- Fixed middle of an all-moving tailplane: on top of the fin, it carries the pivot on which both halves turn.
- Datum: the pivot, a cross axis. Distances are fore and aft, and up, from there.
- Pivot bush: 9.525 outside, 20.8 long.
- The moving halves start 10.6 each side of the middle. They have a 9% thick symmetrical section of about 164 chord with its nose 43 ahead of the pivot, and sit 6° nose up in cruise.
- Fin: its top is hollowed to the shape of the cap's underside, with 0.15 for glue, from 23 ahead to 90 aft.
- Fin post: 8 across, 15 ahead, its top 2.5 above the pivot's height.
- Rudder pin: 3 across, 96 aft, its top 10 below the pivot's height.
- Load: 26 N up or down at the pivot.
- 8 g at the tail shift the balance by 1 mm.
- Outdoors, all weathers; 100 a year.

The cap takes the tailplane's own section, set at 6° nose up, so in cruise it lines up with the moving halves and no bracket stands in the air. It is 20 mm wide, which leaves 0.6 mm to each half.

I print it in ASA on its side. The pivot's hole then lies flat in the layers and comes out round. That hole is 9.725 mm, for the bush and its glue. At the pivot the section is nearly 15 mm deep, so about 2.5 mm remains above and below the bush.

The front stays solid, because bush and post sit only 15 mm apart there. The post's 8.2 mm hole is blind, so the top surface stays closed. Behind the pivot the cap is hollow from side to side, with 1.8 mm walls and two upright webs, which saves weight. It turns solid again toward the trailing edge, where a 3.2 mm blind hole covers the end of the rudder's pin.

The part in CadQuery (millimetres):

```python
"""Fin cap. The tailplane's fixed middle. It is bonded on the fin, over the ends of the post and of the rudder's pin, and holds the pivot's bush.

Drawn in the aircraft's frame: x to the left, y aft, z up. The pivot lies along x, at y 2056 and z 267.5."""

import cadquery as cq

FIN_POST = (2041, 8, 270)
FIN_HEAD = 234
RUDDER_Y = 2152
RUDDER_PIN = (22.5, 257.5)
TAIL = (275, 165, 130, 18)  # half span, root chord, tip chord, sweep of the leading edge
TAIL_FOIL, TAIL_SETTING = (0.09, 0, 0.5), 6
TAIL_PIVOT = (2056, 267.5)  # the spar, on which the tailplane turns, lies just ahead of its aerodynamic centre
TAIL_SPAR_Y = 44
FIN_CAP = 10
PIVOT_BUSH = (9.525, 8.03, 20.8)  # outside, bore, length


def foil_point(foil, chord, u, side, inset=0.0):
    """A point of a four-digit section, from its leading edge; side is 1 above and -1 below."""
    thick, camber, edge = foil

    def point(u):
        half = 5 * thick * (0.2969 * u ** 0.5 - 0.126 * u - 0.3516 * u ** 2 + 0.2843 * u ** 3 - 0.1036 * u ** 4)
        mean = camber / 0.16 * (0.8 * u - u * u) if u < 0.4 else camber / 0.36 * (0.2 + 0.8 * u - u * u)
        return cq.Vector(u * chord, (mean + side * half) * chord + side * edge * u)

    way = (point(u + 1e-5) - point(u - 1e-5)).normalized() if u else cq.Vector(0, side)
    return point(u) + cq.Vector(way.y, -way.x) * (side * inset)


def foil_side(foil, chord, lead, side, inset=0.0, end=None):
    last = 1 if end is None else (end - lead) / chord
    return [foil_point(foil, chord, last * (k / 16) ** 2, side, inset) + cq.Vector(lead, 0) for k in range(17)]


def tail_plane():
    """The tailplane's section plane, from its leading edge at the root."""
    return (
        cq.Workplane("YZ", origin=(0, *TAIL_PIVOT))
        .transformed(rotate=(0, 0, -TAIL_SETTING))
        .center(-TAIL_SPAR_Y, 0)
    )


def foil_body(foil, chord, lead, inset=0.0, end=None):
    points = foil_side(foil, chord, lead, 1, inset, end)[::-1] + foil_side(foil, chord, lead, -1, inset, end)[1:]
    return (
        tail_plane()
        .spline(points, parameters=list(range(len(points))))
        .close()
        .extrude(FIN_CAP, both=True)
    )


def tail_chord(x):
    """The tailplane's chord and leading edge."""
    half, root, tip, sweep = TAIL
    return root - (root - tip) * x / half, sweep * x / half


# hollow behind the bush, from side to side
front = TAIL_SPAR_Y + 10
hollow = (
    foil_body(TAIL_FOIL, *tail_chord(FIN_CAP), 1.8, 124)
    .cut(tail_plane().moveTo(front / 2, 0).rect(front, 20).extrude(FIN_CAP, both=True))
    .cut(tail_plane().pushPoints([(78, 0), (101, 0)]).rect(1.6, 20).extrude(FIN_CAP, both=True))
)

cap = foil_body(TAIL_FOIL, *tail_chord(FIN_CAP)).cut(hollow)
cap = cap.cut(
    cq.Workplane("YZ", origin=(-FIN_CAP, *TAIL_PIVOT))
    .circle((PIVOT_BUSH[0] + 0.2) / 2)
    .extrude(2 * FIN_CAP)
)
for y, d, top in (FIN_POST, (RUDDER_Y, 3, RUDDER_PIN[1])):
    cap = cap.cut(
        cq.Workplane("XY", origin=(0, y, FIN_HEAD))
        .circle((d + 0.2) / 2)
        .extrude(top + 0.5 - FIN_HEAD)
    )

result = cap
```
